Above the door of a switchboard fuse feeder, this strip closes the top of the 590 × 250 mm front and lets warm air out to the aisle, yet a 1 mm wire must not get in (IP41). From the front's lower left corner (x right, y back, z up), the door ends at z 199.5 and the housing begins at y 30; the housing's roof, 2.5 to 2.9 mm thick with its top at z 248, has a notch between x 60 and 146 that narrows from y 39.6 on and reaches back to y 69.6, where it spans x 91 to 115, its corners rounded 12 mm. Two housing posts for 4.8 mm tapping screws meet the strip at z 225, one at x 19.5, y 8, the other at x 570.5, y 12, because the front is set back 4 mm from x 555 on; 3,000 strips are needed a year.

Air has to pass and a 1 mm wire has to stop, so the seven louvres taper: 2.4 mm high at the front, 0.79 mm at the back of the 3 mm face. Louvres 2.6 mm high would leave 0.99 mm at the back, but the slats don't stand still: midway between their ribs, a wire pushed with 1 N wedges them 0.04 to 0.09 mm further apart, to 1.03 mm or more, and a 1 mm wire gets in. From 0.79 mm, the same push opens them to less than 0.9 mm. First samples must still be gauged. At 2.4 mm instead of 2.6 mm, the seven louvres leave the air a fifth less way out, so the feeder's temperature rise must be measured with them. The taper also lets the mould's blades draw out forwards.

The slats between the louvres are only 2.7 mm wide at the front and would span 460 mm. Nine ribs, 2 mm thick and 50 mm apart, carry them from behind.

The strip is injection moulded in PC-ABS V0 as an open box with 2.5 mm rims, mostly drafted 0.6 degrees. A tongue, 3.1 mm thick at its root and 1.7 mm at its tip, runs back from its top and closes the notch in the housing's roof. The screw heads bear 5 mm below the face at both ends, so the right-hand seat is 4 mm further back, like the face there.

The model, in CadQuery:

```python
"""Top strip."""

import math
import cadquery as cq

WIDTH, HEIGHT, TIER = 590, 250, 200  # TIER is the line between door and strip
WALL = 3
RIM = 2.5
DRAFT = 0.6
PLAY = 0.3
ROOT = 1
SMALL_ROOT = 0.75
SHUT_OFF = 3  # lean of the faces beside which a mould's halves shut on each other
CLEAR = 5.5
TOP = 248
FRONT = 30
TONGUE = [(60, 0), (60, 39), (91, 69), (115, 69), (146, 39), (146, 0)]
CORNER, STEP_X, STEP = 7.5, 555, 4
STRIP_SCREWS = [(19.5, 225, 5), (570.5, 225, 5 + STEP)]  # x, z, y under the head
LOUVRE_X, LOUVRE_Z, LOUVRE_PITCH, LOUVRES, LOUVRE_RIBS_X = (87, 547), 208, 5.1, 7, range(116, 547, 50)


def lean(length, angle=DRAFT):
    """How far a drafted face moves in over a length."""
    return length * math.tan(math.radians(angle))


def drafted_disc(x, z, diameter, start, end):
    """A round body along Y that narrows from start to end."""
    radius, length = diameter / 2, end - start
    return cq.Workplane(
        obj=cq.Solid.makeCone(radius, radius - lean(length), length, cq.Vector(x, start, z), cq.Vector(0, 1, 0))
    )


def front_body(box, depth, hollow=False):
    """The form that door and top strip share: a round left corner and a set-back right end; or the room in it."""
    face = WALL * hollow
    rim = RIM * hollow
    x0, x1, z0, z1 = box[0] + rim, box[1] - rim, box[2] + rim, box[3] - rim
    deep = depth - face
    x = STEP_X - 2 * hollow
    left = lean(deep, SHUT_OFF if hollow else DRAFT)  # in the door, the hinge's windows open through this wall
    side = (
        cq.Workplane("YZ")
        .polyline([(depth, z0), (face, z0 + lean(deep)), (face, z1 - lean(deep)), (depth, z1)])
        .close()
        .extrude(2 * WIDTH, both=True)
    )
    body = (
        cq.Workplane("XY")
        .polyline(
            [
                (x0, depth),
                (x0 + left, face),
                (x, face),
                (x + STEP / 2, face + STEP),
                (x1 - lean(deep - STEP), face + STEP),
                (x1, depth),
            ]
        )
        .close()
        .extrude(2 * HEIGHT)
        .intersect(side)
    )
    body = body.edges("|Z").edges("<Y").edges("<X").fillet(CORNER - face)
    if hollow:
        body = body.edges("not >Y").fillet(ROOT)
    return body


STRIP = (0, WIDTH, TIER + PLAY, HEIGHT)

ribs = [((TIER + HEIGHT) / 2, x) for x in LOUVRE_RIBS_X]  # z, x


def in_rib_root(edge):
    """The inside corners round the ribs, and the one under the tongue that a rib crosses."""
    c = edge.Center()
    under_tongue = abs(c.y - WALL) < 0.01 and abs(c.z - (TOP - 2.6)) < 0.01
    on_rib = WALL - 0.1 < c.y < WALL + 8.1 and any(abs(c.x - x) < 1.1 for _, x in ribs)
    rib_end = c.y > WALL + 7.9 and edge.Length() > 2.5
    return under_tongue or (on_rib and not rib_end)


plan = (
    cq.Workplane("XY", origin=(0, 0, TIER))
    .polyline(TONGUE)
    .close()
    .extrude(HEIGHT - TIER)
    .edges("|Z")
    .edges("not <Y")
    .fillet(12)
)
tongue = (
    cq.Workplane("ZX", origin=(0, WALL, 0))
    .center(TOP - 1.05, (TONGUE[0][0] + TONGUE[-1][0]) / 2)
    .rect(3.1, TONGUE[-1][0] - TONGUE[0][0])
    .extrude(TONGUE[2][1] - WALL, taper=DRAFT)
    .intersect(plan)
)
strip = front_body(STRIP, FRONT).cut(front_body(STRIP, FRONT, True)).union(tongue)

strip = strip.union(
    cq.Workplane("ZX", origin=(0, WALL, 0))
    .pushPoints(ribs)
    .rect(HEIGHT - TIER - WALL, 2)
    .extrude(8, taper=DRAFT)
)
strip = strip.edges().filter(in_rib_root).fillet(SMALL_ROOT)

# louvres narrow from 2.4 to 0.79, for IP4X: a 1 mm wire wedges the slats up to 0.09 further apart
louvres = (
    cq.Workplane("ZX")
    .pushPoints([(LOUVRE_Z + i * LOUVRE_PITCH, sum(LOUVRE_X) / 2) for i in range(LOUVRES)])
    .rect(2.4, LOUVRE_X[1] - LOUVRE_X[0])
    .extrude(WALL, taper=15)
)
# lands carry the ribs' fillets across the louvres
lands = (
    cq.Workplane("ZX", origin=(0, WALL - 0.5, 0))
    .pushPoints(ribs)
    .rect(HEIGHT - TIER - WALL, 2 + 2 * ROOT)
    .extrude(0.5)
)
strip = strip.cut(louvres.cut(lands))

for x, z, y in STRIP_SCREWS:
    strip = strip.union(drafted_disc(x, z, 19, y - 3, y + WALL))
    floor = y - 5 + WALL
    strip = strip.edges(
        cq.selectors.BoxSelector((x - 1, floor - 0.1, z - 1), (x + 1, floor + 0.1, z + 1))
    ).fillet(SMALL_ROOT)
    strip = strip.cut(drafted_disc(x, z, 13.5, y - 5, y))
    strip = strip.cut(cq.Workplane("ZX", origin=(x, y, z)).circle(CLEAR / 2).extrude(WALL))

result = strip
```
